This board carries the fixed contacts of a headlamp beam switch, just above a 22.2 mm handlebar. Take the contact face's middle as datum, x toward the rider and y along the bar; the bar's axis lies at x −2.3, 13.8 mm below. A 28 x 20 mm frame sits on the face. Its two 2 mm studs, at (−13.6, 11.1) and (10.6, −11.1), are staked under the board, and 2.9 mm screws at (−22.6, 11.1) and (17.6, −11.1) pass up through board and frame into the housing. A contact bridge, 12 mm along y and 6 mm wide with a 4 mm flat, slides between x 10.1 and 13.9. It must join a feed to one of two outlets, and to both half-way. A sprung 3 mm ball swings 12 degrees each way about an axis 11.7 mm above and must be held at each end. Contacts are rivets with 3 x 0.8 mm heads that grip 1.5 mm; wires carrying 5 A are soldered underneath. Two 1.9 mm wires from the PASS (headlamp flash) switch also cross above the bar, beside the frame at y 13, and drop behind it, one of them to an outlet. Behind the bar the wires go down past the housing's seam, which is level with the bar's axis, and short of its clamp, which begins at about y 14. A 100 N push on the frame reaches the screws through the board. Quantity: 200,000 a year.

Soldering on the rivets rules out a plastic that softens, so the board is moulded in phenolic.

The feed rivet sits at (12, −4) and the outlets at (8.5, 4) and (15.5, 4). The outlets' heads are 4 mm apart, which the bridge's flat just spans half-way; at either end the bridge clears the unused head by 0.9 mm. This group lies behind the bar's crown, where the rivets' tails have room. Seats 0.5 mm deep leave the heads 0.3 mm proud.

The ball runs over a ridge with 16 degree flanks between two pits.

The plate is 2 mm thick and passes 0.7 mm over the bar. Phenolic is brittle, so the screwed ears and the braces along the ends, which lie clear of the bar, are 5 mm thick. They carry the 100 N at an estimated 50 MPa, still to be tested, where phenolic bears about 60.

A 2.8 mm fence keeps solder and wires off the bar, and a corner wall guides the wires down behind it.

The part in FreeCAD (millimetres):

```python
"""Beam board."""

import FreeCAD as App
import Part
from FreeCAD import Vector
from math import copysign, radians, tan

RIB_DRAFT = 0.6
SCREW_HOLE_D = 3.1
EAR_D = 5.6
HEAD_D = 3
HEAD_H = 0.8
SHANK_D = 1.6
SHANK_L = 1.5
PROUD, TRACK = 0.3, 4  # wiped heads stand out so far, on two tracks either side of the bridge's middle
BOARD_T = HEAD_H + SHANK_L - PROUD
BALL_D = 3
FRAME_L = 28
FRAME_W = 20
BEAM_BRIDGE = 12
BEAM_SPREAD = 3.5
PIT = (2.6, 3.6, 4.1)
PIT_FLANK = 16
BEAM_EARS = [(-22.6, 11.1), (17.6, -11.1)]
BEAM_STUDS, STUD = [(0.6 * x, y) for x, y in BEAM_EARS], (2, BOARD_T, 3.2, 0.8)  # staked under the board, they make the switch a unit
BOARD_EAR_T = 5
BRACES = [[(-26, -11), (-11, -11), (-11, 6), (-16.5, 9), (-16.5, 15), (-26, 15)], [(13.5, -15), (21, -15), (21, 1), (15, 1), (15, -5), (13.5, -8)]]  # clear of studs and rivets
FENCE_X, FENCE_T, FENCE_H, CHUTE_AT, CHUTE_H, FORK_W = 5.8, 1.3, 2.8, (9.5, 7.2), 13.3, 2.3  # keep solder and wires from the bar and the clamp
BEAM_RIVETS = [(BEAM_BRIDGE, -TRACK), (BEAM_BRIDGE - BEAM_SPREAD, TRACK), (BEAM_BRIDGE + BEAM_SPREAD, TRACK)]  # feed, low, high
DOWN = Vector(0, 0, -1)


def slope(angle):
    return tan(radians(angle))


def strip(x0, x1, width, y=0):
    """A rectangular face from x0 to x1."""
    return Part.makePlane(x1 - x0, width, Vector(x0, y - width / 2, 0))


def slot(x, y, length, width):
    """A face with round ends, centred on x, y."""
    r = width / 2
    x0, x1 = x - length / 2 + r, x + length / 2 - r
    a, b = Vector(x0, y - r, 0), Vector(x1, y - r, 0)
    c, d = Vector(x1, y + r, 0), Vector(x0, y + r, 0)
    curves = [
        Part.LineSegment(a, b),
        Part.Arc(b, Vector(x1 + r, y, 0), c),
        Part.LineSegment(c, d),
        Part.Arc(d, Vector(x0 - r, y, 0), a),
    ]
    return Part.Face(Part.Wire([curve.toShape() for curve in curves]))


def polygon(points):
    """A closed wire through the points."""
    return Part.makePolygon([Vector(*p) for p in [*points, points[0]]])


def drill(x, y, diameter, depth):
    """A cylinder that goes down from z = 0."""
    return Part.makeCylinder(diameter / 2, depth, Vector(x, y, 0), DOWN)


def drafted_rib(outline, height):
    """A rib under the board that narrows downward from its outline, given at z = 0."""
    tip = outline.makeOffset2D(-height * slope(RIB_DRAFT), join=2).Wires[0]
    rib = Part.makeLoft([outline, tip.translated(DOWN * height)], True, True)
    return rib.translated(DOWN * BOARD_T)


def beam_outline():
    """The frame with its ears, as thick as the board."""
    outline = strip(-FRAME_L / 2, FRAME_L / 2, FRAME_W).extrude(DOWN * BOARD_T)
    for x, y in BEAM_EARS:
        ear = slot(0.75 * x, y, 0.5 * abs(x) + EAR_D, EAR_D)
        outline = outline.fuse(ear.extrude(DOWN * BOARD_T))
    return outline.removeSplitter()


pit = [(PIT[0], -PIT[0] * slope(PIT_FLANK)), (PIT[1], -PIT[0] * slope(PIT_FLANK)), (PIT[2], 0), (PIT[2], 1)]
(chute_x, chute_y), end, edge = CHUTE_AT, BEAM_EARS[1][0] + EAR_D / 2, BEAM_EARS[0][1] + EAR_D / 2

plan = beam_outline()
plan = plan.fuse(strip(BEAM_STUDS[1][0], end, -2 * BEAM_EARS[1][1]).extrude(DOWN * BOARD_T)).removeSplitter()
# shelf that carries the PASS wires over the bar, and the fork where they drop
plan = plan.fuse(strip(-FRAME_L / 2, end, edge, edge / 2).extrude(DOWN * BOARD_T)).removeSplitter()
for x, y in BEAM_EARS:  # gussets
    rim = Vector(x, y, 0) - Vector(-x, 2 * y, 0).normalize() * (EAR_D / 2 - 0.1)
    gusset = [(x, y), (0, y / 2), (copysign(FRAME_L / 2, x), 0), (rim.x, rim.y)]
    plan = plan.fuse(Part.Face(polygon(gusset)).extrude(DOWN * BOARD_T)).removeSplitter()
fork = slot(end, (FRAME_W + FORK_W) / 2 - 0.1, 2 * (end - chute_x - FENCE_T - 0.5), FORK_W)
plan = plan.cut(fork.extrude(DOWN * BOARD_T)).removeSplitter()

board = plan
for brace in BRACES:
    trimmed = plan.common(Part.Face(polygon(brace)).extrude(DOWN * BOARD_T)).removeSplitter()
    top = max(trimmed.Faces, key=lambda face: face.CenterOfMass.z)
    board = board.fuse(drafted_rib(top.OuterWire, BOARD_EAR_T - BOARD_T))

# fence between the bar and the rivets' tails
fence = strip(FENCE_X - FENCE_T / 2, FENCE_X + FENCE_T / 2, FRAME_W)
board = board.fuse(fence.extrude(DOWN * (BOARD_T + FENCE_H)))

# corner in which the wires go down past the seam
chute = [
    (chute_x - 0.2, chute_y, 0),
    (chute_x + FENCE_T + 0.1, chute_y, 0),
    (chute_x + FENCE_T + 0.1, edge - FENCE_T - 0.3, 0),
    (end, edge - FENCE_T - 0.3, 0),
    (end, edge, 0),
    (chute_x - 0.2, edge, 0),
]
board = board.fuse(drafted_rib(polygon(chute), CHUTE_H))

# two pits with the detent's ridge between them
pit_w = BALL_D / 2 + 0.1
profile = [(x, -pit_w, z) for x, z in [(0, 0), *pit, *[(-x, z) for x, z in pit[::-1]]]]
board = board.cut(Part.Face(polygon(profile)).extrude(Vector(0, 2 * pit_w, 0)))

# sinks the rivets' heads into the floor at z = 0
for x, y in BEAM_RIVETS:
    board = board.cut(drill(x, y, SHANK_D + 0.1, BOARD_T))
    board = board.cut(drill(x, y, HEAD_D + 0.2, HEAD_H - PROUD))
for x, y in BEAM_EARS:
    board = board.cut(drill(x, y, SCREW_HOLE_D, BOARD_EAR_T))
for x, y in BEAM_STUDS:
    board = board.cut(drill(x, y, STUD[0] + 0.1, BOARD_T))

result = board.removeSplitter()
Part.show(result)
```
